Two upright square tubes stiffen the back of a robot's plastic shell. This pin holds the foot of one tube sideways, but must let it slide up and down as the shell grows with warmth and damp.

Datum: the top of a 2 mm sheet on which the pin stands.
- Tube: 16 mm square outside, 13 mm inside, sawn end 10 mm above the datum.
- The shell with both tubes is lowered on to the pins blind, from above.
- The sheet has a 4.5 mm hole on the tube's axis; an M4 × 12 screw comes up through it.
- Side load: up to 50 N, when someone pushes the shell.
- It should not rattle loudly or need grease.
- Quantity: 24 a year.

The tube must slide dry on the pin, which points to acetal. It is turned from 12 mm rod, with no tool to pay for. In the 13 mm bore that leaves 0.5 mm a side, enough for a blind fit.

At 34 mm long the pin enters the tube by 24 mm, so the shell can grow or shrink without leaving it. A 3 mm chamfer at the tip finds the sawn end as the shell comes down.

The worst push acts just below the chamfer: 50 N × 31 mm = 1.55 N m. On a 12 mm round section of 170 mm³ that is about 9 MPa, low for acetal. The foot has an M4 thread 12 mm deep. The screw uses 10 mm of it after the sheet, so it tightens before it bottoms.

The model, in CadQuery:

```python
"""Rib pin. Its tip finds the rib as the body is lowered."""

import cadquery as cq

RIB_PIN_D = 12
RIB_PIN_L = 34
RIB_PIN_TIP = 3
RIB_PIN_THREAD = (4, 12)
LEAD_IN = 0.5
THREAD = {3: (0.5, 2.5, 3.4), 4: (0.7, 3.3, 4.5), 5: (0.8, 4.2, 5.5), 6: (1, 5, 6.6), 8: (1.25, 6.8, 9)}


def tapped(body, face, size, depth):
    """Blind threads, with the core hole two pitches deeper."""
    pitch, core = THREAD[size][:2]
    return (
        body.faces(face).workplane(origin=(0, 0, 0)).hole(size, depth)
        .faces(face).workplane(origin=(0, 0, 0)).hole(core, depth + 2 * pitch)
    )


part = (
    cq.Workplane("XY")
    .circle(RIB_PIN_D / 2)
    .extrude(RIB_PIN_L)
    .faces(">Z").edges().chamfer(RIB_PIN_TIP)
    .faces("<Z").edges().chamfer(LEAD_IN)
)

result = tapped(part, "<Z", *RIB_PIN_THREAD)
```
